This pinion takes a servo motor's torque to the three gears inside a robot's shoulder reducer. Positions are measured along the shaft from the motor's mounting face.

- Motor shaft: 22 mm, ends at 45, with a 6 mm key centred at 24 and an M6 thread in its end.
- Lip seal for a 40 mm track, from 7 to 14. Grease beyond it, a dry motor before it. The pinion is pushed through the seal, teeth first.
- Reducer bore: 46 mm.
- Three gears of module 1 with 70 teeth, their axes 45 mm from the shaft's, from 97 to 107.
- Beyond 110 there is a pocket 28 mm across, down to 119, for a screw head. A copper sealing ring, 6 x 10 x 1 mm, lies under the head.
- Torque 9.55 N m rated, 27 N m peak; 3,760 rpm.
- 300 a year.

With 70 teeth at a 45 mm centre distance, the pinion must have 20. At peak, three meshes share 27 / 0.010 = 2,700 N. That is 900 N on each 10 mm face and roughly 280 MPa at the tooth's root, so I use 16MnCr5, hobbed and case hardened.

The teeth are 14 mm long and overlap the gears at both ends. Behind them a 14 mm neck of 16.4 mm lets the hob run out. Even there, with the screw's hole through it, 27 N m gives only about 32 MPa.

The motor end is a 40 mm sleeve, ground for the seal, with a 30° cone at its front so that the lip isn't cut. It leaves 6 mm over the keyway. A relief at the bore's end gives the keyway tool somewhere to stop.

A 6.6 mm hole runs through the shank, so a long M6 screw can pull the pinion against the shaft's end. The copper ring under its head must not be left out: it keeps grease from creeping along the hole, past the lip seal and into the motor.

The part in build123d (millimetres):

```python
"""J2 pinion."""

import math
from collections import namedtuple
from itertools import groupby
from build123d import *

LEAD = 0.5  # lead-in chamfer of seats and spigots
SEAL_LEAD = 3.5
LEAD_SLOPE = math.tan(math.radians(30))


def spot(axis, u, v, h):
    """The point at (u, v) across an axis and h along it."""
    return Vector({"x": (h, u, v), "y": (u, h, v), "z": (u, v, h)}[axis])


def polar(radius, angle, about=(0, 0)):
    return about[0] + radius * math.cos(math.radians(angle)), about[1] + radius * math.sin(math.radians(angle))


def rounded(points, place, closed=False):
    """Edges through points (a, b) or (a, b, corner radius), set in space by place(a, b)."""
    runs = []
    for k, p in enumerate(points):
        at = place(*p[:2])
        if len(p) < 3:
            runs.append([at])
            continue
        back, on = [(place(*points[j % len(points)][:2]) - at).normalized() for j in (k - 1, k + 1)]
        half = math.radians(back.get_angle(on)) / 2
        runs.append([at + back * (p[2] / math.tan(half)), at + (back + on).normalized() * (p[2] / math.sin(half) - p[2]), at + on * (p[2] / math.tan(half))])
    edges = []
    for k, run in enumerate(runs):
        if len(run) == 3:
            edges.append(Edge.make_three_point_arc(*run))
        if closed or k < len(runs) - 1:
            edges.append(Edge.make_line(run[-1], runs[(k + 1) % len(runs)][0]))
    return edges


def turned(profile, axis="z", about=(0, 0)):
    """A solid of revolution from a closed profile (radius, height, corner radius); its seam lies underneath or behind."""
    way = (-1, 0) if axis == "z" else (0, -1)
    wire = Wire(rounded(profile, lambda r, h: spot(axis, about[0] + way[0] * r, about[1] + way[1] * r, h), True))
    return Solid.revolve(Face(wire), 360, Axis(spot(axis, *about, 0), spot(axis, 0, 0, 1)))


def cone(d0, h0, d1, h1, axis="z", about=(0, 0)):
    return turned([(0, h0), (d0 / 2, h0), (d1 / 2, h1), (0, h1)], axis, about)


Bolts = namedtuple("Bolts", "way head joint spots size length")  # head: the level it bears on; joint: where its thread begins
Metric = namedtuple("Metric", "pitch clear head sink key")  # ISO 261 pitch, ISO 273 hole, ISO 4762 head, counterbore, key
M = {3: Metric(0.5, 3.4, 5.5, 6.5, 2.5), 4: Metric(0.7, 4.5, 7, 8, 3), 5: Metric(0.8, 5.5, 8.5, 10, 4), 6: Metric(1, 6.6, 10, 11, 5),
     8: Metric(1.25, 9, 13, 15, 6), 10: Metric(1.5, 11, 16, 18, 8), 12: Metric(1.75, 13.5, 18, 20, 10)}


def spur(module, teeth, backlash, beyond=0):
    """The outline of a 20 degree involute gear, with a tooth on +x; beyond draws the teeth on past their tips."""
    pitch, involute = module * teeth / 2, lambda a: math.tan(a) - a
    base, root, tip = pitch * math.cos(math.radians(20)), pitch - 1.25 * module, pitch + module * (1 + beyond / 2)
    half = lambda r: math.degrees((math.pi * module - 2 * backlash) / (4 * pitch) + involute(math.radians(20)) - involute(math.acos(min(base / r, 1))))
    low, edges = max(base, root), []
    for k in range(teeth):
        mid, step = 360 * k / teeth, 360 / teeth
        for s in (-1, 1):
            edges.append(Edge.make_three_point_arc(*[polar(r, mid + s * half(r)) for r in (low, (2 * low + tip) / 3, tip)]))
            if low > root:
                edges.append(Edge.make_line(polar(root, mid + s * half(low)), polar(low, mid + s * half(low))))
        edges.append(Edge.make_three_point_arc(*[polar(tip, mid + s * half(tip)) for s in (-1, 0, 1)]))
        edges.append(Edge.make_three_point_arc(*[polar(root, a) for a in (mid + half(low), mid + step / 2, mid + step - half(low))]))
    return Face(Wire(edges))


Key = namedtuple("Key", "width length seat")  # DIN 6885 A; seat: its depth in the shaft
KEY_LARGE = Key(6, 20, 3.5)
Motor = namedtuple("Motor", "watts torque rpm brake frame length flange pilot spigot pcd screw shaft reach key key_at end_screw grams")  # rpm: at most
MAIN_MOTOR = Motor(2000, 9.55, 4000, 12, 130, 176, 15, 110, 5, 145, 8, 22, 45, KEY_LARGE, 24, 6, 9800)
Stage = namedtuple("Stage", "module pinion planet")  # a cycloidal reducer's spur stage
J2_STAGE = Stage(1, 20, 70)
BACKLASH = 0.08
Ring = namedtuple("Ring", "d od width")
J2_END_RING = Ring(6, 10, 1)
J2_SEAL = Ring(40, 62, 7)
J2_FACE, J2_MOTOR_Y = -48, 62
J2_PINION_END = J2_MOTOR_Y - J2_FACE - 2
J2_END_SCREW = Bolts("+z", J2_PINION_END + J2_END_RING.width, MAIN_MOTOR.reach, [(0, 0)], MAIN_MOTOR.end_screw, 80)
Round = namedtuple("Round", "axis start outer inner grooves reliefs cones", defaults=((), (), ()))


def tip_circle(module, teeth):
    return module * (teeth + 2)


PINION_FACE, RUN_OUT = 14, 14


def input_pinion(motor, seal, stage, screw, end):
    """In the motor's frame: a sleeve for the seal, a shank through the reducer, and teeth behind a run-out for the hob."""
    root = stage.module * (stage.pinion - 3.6)
    return Round("z", motor.spigot + 2, [(seal.d, motor.reach + 10), (tip_circle(stage.module, stage.pinion), end)], [(motor.shaft, motor.reach), (M[screw.size].clear, end)],
                 [(root, end - PINION_FACE - RUN_OUT, end - PINION_FACE)], [(motor.shaft + 6.5, motor.reach - 6, motor.reach)], [motor.reach + 10])


J2_PINION = input_pinion(MAIN_MOTOR, J2_SEAL, J2_STAGE, J2_END_SCREW, J2_PINION_END)


def contour(piece, inside):
    """The outer or inner contour as (radius, level) from start to end, with a lead-in at each edge that stands out."""
    steps, way = (piece.inner, 1) if inside else (piece.outer, -1)
    out, level = [], piece.start
    for k, (d, end) in enumerate(steps):
        before, after = [not 0 <= j < len(steps) or (steps[j][0] - d) * way > 0 for j in (k - 1, k + 1)]
        lead = LEAD * (d > 8 or not inside)
        first, last = [(SEAL_LEAD * LEAD_SLOPE, SEAL_LEAD) if edge in piece.cones and not inside else (lead, lead) for edge in (level, end)]
        out += [(d / 2 + way * first[0], level), (d / 2, level + first[1])] if before and lead else [(d / 2, level)]
        out += [(d / 2, end - last[1]), (d / 2 + way * last[0], end)] if after and lead else [(d / 2, end)]
        level = end
    return [p for k, p in enumerate(out) if not k or math.dist(p, out[k - 1]) > 1e-6]


def blank(piece):
    """A turned piece before its holes, keyways and teeth."""
    with BuildPart() as part:
        add(turned([(0, piece.start), *contour(piece, False), (0, piece.outer[-1][1])], piece.axis))
        for hollow, run in groupby(contour(piece, True), lambda p: p[0] > 0):
            if hollow and (points := list(run)):
                add(turned([(0, points[0][1]), *points, (0, points[-1][1])], piece.axis), mode=Mode.SUBTRACT)
        for d, a, b in piece.grooves:
            add(turned([(d / 2, a), (d, a), (d, b), (d / 2, b)], piece.axis), mode=Mode.SUBTRACT)
        for d, a, b in piece.reliefs:
            add(cone(d, a, d, b, piece.axis), mode=Mode.SUBTRACT)
    return part.part


def teeth(module, count, z0, z1):
    """Takes the gaps between a gear's teeth out of its blank."""
    gaps = Face(Wire.make_circle(module * (count / 2 + 2)), [spur(module, count, BACKLASH, 0.5).outer_wire()])
    add(Solid.extrude(gaps.moved(Pos(0, 0, z0)), (0, 0, z1 - z0)), mode=Mode.SUBTRACT)


def keyway_top(d, key):
    return d / 2 + key.width - key.seat + 0.3


def keyway(d, key, z0, z1):
    """In a hub, along z, toward +x."""
    add(Solid.make_box(keyway_top(d, key), key.width, z1 - z0, Plane((0, -key.width / 2, z0))), mode=Mode.SUBTRACT)


piece = J2_PINION
motor = MAIN_MOTOR
stage = J2_STAGE

end = piece.outer[-1][1]
with BuildPart() as pinion:
    add(blank(piece))
    keyway(motor.shaft, motor.key, piece.start, motor.reach - 5)
    teeth(stage.module, stage.pinion, end - PINION_FACE, end)

result = pinion.part
```
